Three push buttons on a dispensing robot's sloping front are to be wired on the bench and fitted from outside as one set, on a panel of which 50 are needed a year. The cast front is 6 mm thick there, with a window 104 x 25 mm and four M3 threads 65 mm either side and 9 mm above and below its middle. Each button has an M16 neck 12 mm long, an 18 mm collar in front and a 21 mm ring nut behind; gloved thumbs press them, and solvent wipes them.

Solvent and gloves call for a bare, hard surface, so the panel is 2 mm stainless 304, cut flat by laser and tumbled to take the sharpness off its edges. It needs no paint.

The outline is 140 x 34 mm. It covers the window by 18 mm at each end and 4.5 mm above and below, and rests on the casting all round, so a thumb's push doesn't hang on the screws.

The 16.2 mm holes stand 38 mm apart, which leaves 20 mm between collars for a gloved thumb. The outer ring nuts then end 48.5 mm from the middle, inside the window's 52 mm, and have 2 mm above and below. The wired set therefore passes straight in from the front.

Four 3.4 mm holes match the threads.

The model, in OpenSCAD:

```openscad
// Button plate.

$fn = 96;

CLEARANCE_M3 = 3.4;
BUTTON_PITCH = 38;
BUTTON_PLATE = [140, 34, 2];
BUTTON_PLATE_SCREWS = grid(65, 9);
BUTTONS = [for (x = row(3, BUTTON_PITCH)) [x, 0]];
eps = 0.01;

// The four points at +-a, +-b from the origin.
function grid(a, b) = [for (i = [-1, 1], j = [-1, 1]) [i * a, j * b]];

// Evenly spaced places about the origin.
function row(count, pitch) = [for (k = [0 : count - 1]) (k - (count - 1) / 2) * pitch];

// A rectangle with rounded corners.
module plate(u, v, radius) {
    offset(r = radius)
        square([u - 2 * radius, v - 2 * radius], center = true);
}

// Round holes through a thickness.
module holes(places, d, depth) {
    for (p = places)
        translate([p[0], p[1], -eps])
            cylinder(d = d, h = depth + 2 * eps);
}

module button_plate() {
    w = BUTTON_PLATE[0];
    h = BUTTON_PLATE[1];
    t = BUTTON_PLATE[2];
    difference() {
        linear_extrude(height = t)
            plate(w, h, 1);
        holes(BUTTONS, 16.2, t);
        holes(BUTTON_PLATE_SCREWS, CLEARANCE_M3, t);
    }
}

button_plate();
```
